A thumb lever that frees the bar of a hand clamp. The bar is held by two tilted brake plates; the lever pushes them upright. In mm, x runs along the bar and y from its middle toward the handles.
- Pivot: fixed Ø2 pin at (37.1,12), between cheeks 3.8 apart.
- Plates: 1.6 thick together, standing on their feet at (32.4,−8.5), tops at y=8. They lean 3.4° toward −x, and up to 9° before the bar is fitted. A spring pushes them that way.
- Upright, they fill x=32.4 to 34 and meet a stop.
- The thumb pushes toward −x, near y=20, with up to 40 N.
- Room: from x=27.4, floor y=5.7 (y=3.5 round the plates, up to x=34, with a front wall sloping from x=29.5 at the floor to x=30 at the bottom), roof rising from y=14 there to y=15.8 at x=35.5, where it ends; open above from there, and to the rear.
- The lever must return by itself and never lose the plates.
- Yearly need: 200,000.

The plates already have a spring, so the lever borrows it. A fork straddles their tops: its front prong pushes them upright, and when the thumb lets go they push the prong, and so the lever, back.

The elbow above the fork stops on the roof of the room after 14° outward. The plates are then still in the fork, even with no bar fitted.

The thumb's lever about the pin is roughly twice the fork's, so 40 N gives about 80 N at the plates. That bends the fork at its root, which is rounded to 1 mm for this reason.

It is a flat moulding in PA6-GF30, 3.6 mm thick, with 0.1 mm of play to each cheek. Parted in its middle plane, it needs no slides. The heel behind the fork shuts the opening against dust.

The model, in FreeCAD:

```python
"""Release lever."""

import math

import FreeCAD as App
import Part
from FreeCAD import Vector

slope = 1
play = 0.2
lever_pivot = (37.1, 12)
lever_pin_d = 2
lever_half = 1.8
lever_outline = [(30.3, 4.1, 0.7), (31.5, 7.5, 2.5), (31.1, 9.8, 1), (33.6, 9.2, 0.5), (33.1, 7.3, 2), (33.5, 6.4, 0.4),  # the fork
                 (37, 5.9, 6), (39.2, 6.3, 0.8), (40.4, 14.7, 6), (44.6, 22, 0.8), (42.2, 23.4, 0.8), (37, 15.3, 4),  # its heel shuts the opening against dust
                 (27.5, 12, 2.5)]  # its elbow stops on the roof of its room 14 degrees out, with the plates still in the fork


def outline(corners, z=0, inset=0):
    """The closed polyline through the counterclockwise corners (x, y, radius), each rounded by its radius, at height z and moved in by the inset."""
    points = [Vector(x, y, z) for x, y, _ in corners]
    arcs = []
    for i, (_, _, radius) in enumerate(corners):
        corner = points[i]
        back = (points[i - 1] - corner).normalize()
        ahead = (points[(i + 1) % len(points)] - corner).normalize()
        half = back.getAngle(ahead) / 2
        reach = radius / math.tan(half)
        bisector = (back + ahead).normalize()
        centre = corner + bisector * (radius / math.sin(half))
        middle = centre - bisector * radius
        # the inset shrinks the outer corners and widens the inner ones
        outer = ahead.cross(back).z > 0
        scale = (radius - inset if outer else radius + inset) / radius
        arcs.append([centre + (p - centre) * scale for p in (corner + back * reach, middle, corner + ahead * reach)])

    edges = []
    for i, (start, middle, end) in enumerate(arcs):
        edges.append(Part.LineSegment(arcs[i - 1][2], start).toShape())
        edges.append(Part.Arc(start, middle, end).toShape())
    return Part.Wire(edges)


def drafted(corners, height, angle=slope, edge=0):
    """The outline raised from z = 0, its sides leaning in by the draft angle and its top edge rounded."""
    inset = height * math.tan(math.radians(angle))
    prism = Part.makeLoft([outline(corners), outline(corners, height, inset)], True, True)
    if edge:
        top = max(prism.Faces, key=lambda face: face.CenterOfMass.z)
        prism = prism.makeFillet(edge, top.Edges)
    return prism


lever = drafted(lever_outline, lever_half, edge=0.3)
lever = lever.fuse(lever.mirror(Vector(0, 0, 0), Vector(0, 0, 1))).removeSplitter()
pin_hole = Part.makeCylinder((lever_pin_d + play) / 2, 4 * lever_half, Vector(*lever_pivot, -2 * lever_half))

result = lever.cut(pin_hole)
Part.show(result)
```
